Each pole of a 16 A household coupling needs a contact that grips the plug's pin and passes the current to a welded 2.5 mm² core. From the back of the socket's 2 mm floor, on the pin's axis, the contact has a pocket 9.2 mm wide at the mouth and 8.7 at its end, free from 6.6 to 22.85 mm; pins 4.8 mm thick reach 17 mm in, but some plugs have 4 mm pins that are insulated for the first 10 mm from the floor's front, and these must still be held with 2 N. The tail leaves the pocket through a slot for a 4 mm wide blade, 4.35 mm to the side, and needs 3 mm clear and 4.5 mm of weld beyond the pocket's housing, which ends at 26.35 mm; 60,000 are used a year.

At this number a progressive die pays, and one strip can be spring, conductor and terminal together. Spring-hard phosphor bronze, 0.7 mm thick and tinned, is bent into a hairpin with two leaves 5 mm wide.

The leaves close to 2.7 mm at 9.3 mm behind the floor, which is 11.3 from its front and so past the insulated part of thin pins. A 4.8 mm pin moves each leaf 1.03 mm with an estimated 13.5 N, and stresses its root to 6 × 13.5 × 13.2 / (5 × 0.7²) = 436 MPa. A 4 mm pin gets 8.3 N a leaf, or 2 × 8.3 × 0.15 = 2.5 N of hold.

Bends have an inner radius of 1.4 mm, twice the thickness, and the blank lies at 45° on the strip so that none runs along the grain. The blade's 4 × 0.7 = 2.8 mm² conducts only like 0.4 mm² of copper, as bronze has about 0.11 Ω mm²/m, but it is short: the 10 mm from the leaves to the middle of the weld have 0.11 × 0.010 / 2.8 = 0.0004 Ω, and lose 16² × 0.0004 = 0.1 W at full current, which is little. Its chamfered corners find the slot.

The model, in OpenSCAD:

```openscad
// Socket contact.

$fn = 96;

PLAY = 0.1;
CONTACT_T = 0.7;
CONTACT_R = 1.4;
LEAF_W = 5;
LEAF = [[3.85, 22.5], [3.85, 19], [1.62, 9], [2.7, 7]];
POCKET_DEPTH = LEAF[0][1] + CONTACT_T / 2;
FUNNEL = 1.5;
LAND = 2;
COVER_END = POCKET_DEPTH + FUNNEL + LAND;
BLADE_W = 4;
BLADE_TIP = 0.6;
WELD_CLEAR = 3;
WELD_L = 4.5;
BLADE_END = COVER_END + WELD_CLEAR + WELD_L;
CONTACT_BLADE = LEAF_W / 2 + PLAY + CONTACT_R + CONTACT_T / 2;  // from the middle of the strip

eps = 0.01;
back = LEAF[0][1];

function unit(v) = v / norm(v);
function left(v) = [-v.y, v.x];

// One bend of a line from a over p to b, moved to the left by d; r is the radius of the line itself.
function bend(a, p, b, r, d) =
    let (
        u = unit(p - a),
        v = unit(b - p),
        turn = atan2(u.x * v.y - u.y * v.x, u * v),
        s = sign(turn),
        centre = p - u * r * tan(abs(turn) / 2) + s * r * left(u),
        start = atan2(u.y, u.x),
        steps = ceil($fn * abs(turn) / 360)
    )
    [for (i = [0 : steps])
        let (angle = start + turn * i / steps)
        centre + (d - s * r) * [-sin(angle), cos(angle)]];

// A line with rounded bends, moved to the left by d.
function side(points, r, d) =
    let (n = len(points))
    [
        points[0] + d * left(unit(points[1] - points[0])),
        for (i = [1 : n - 2])
            each bend(points[i - 1], points[i], points[i + 1], r, d),
        points[n - 1] + d * left(unit(points[n - 1] - points[n - 2]))
    ];

// The section of a strip that is bent along a middle line.
module strip(points, thickness, radius) {
    r = radius + thickness / 2;
    one = side(points, r, thickness / 2);
    other = side(points, r, -thickness / 2);
    polygon(concat(one, [for (i = [len(other) - 1 : -1 : 0]) other[i]]));
}

module leaves() {
    mirrored = [for (i = [len(LEAF) - 1 : -1 : 0]) [-LEAF[i].x, LEAF[i].y]];
    rotate([90, 0, 0])
        linear_extrude(LEAF_W, center = true)
            strip(concat(mirrored, LEAF), CONTACT_T, CONTACT_R);
}

module blade() {
    difference() {
        rotate([90, 0, 90])
            linear_extrude(BLADE_W, center = true)
                strip([[0, back], [-CONTACT_BLADE, back], [-CONTACT_BLADE, BLADE_END]],
                      CONTACT_T, CONTACT_R);
        // chamfers of the tip
        for (m = [0, 1])
            mirror([m, 0, 0])
                rotate([90, 0, 0])
                    linear_extrude(CONTACT_BLADE + CONTACT_T)
                        polygon([
                            [BLADE_W / 2 - BLADE_TIP - eps, BLADE_END + eps],
                            [BLADE_W / 2 + eps, BLADE_END + eps],
                            [BLADE_W / 2 + eps, BLADE_END - BLADE_TIP - eps]
                        ]);
    }
}

union() {
    leaves();
    blade();
}
```
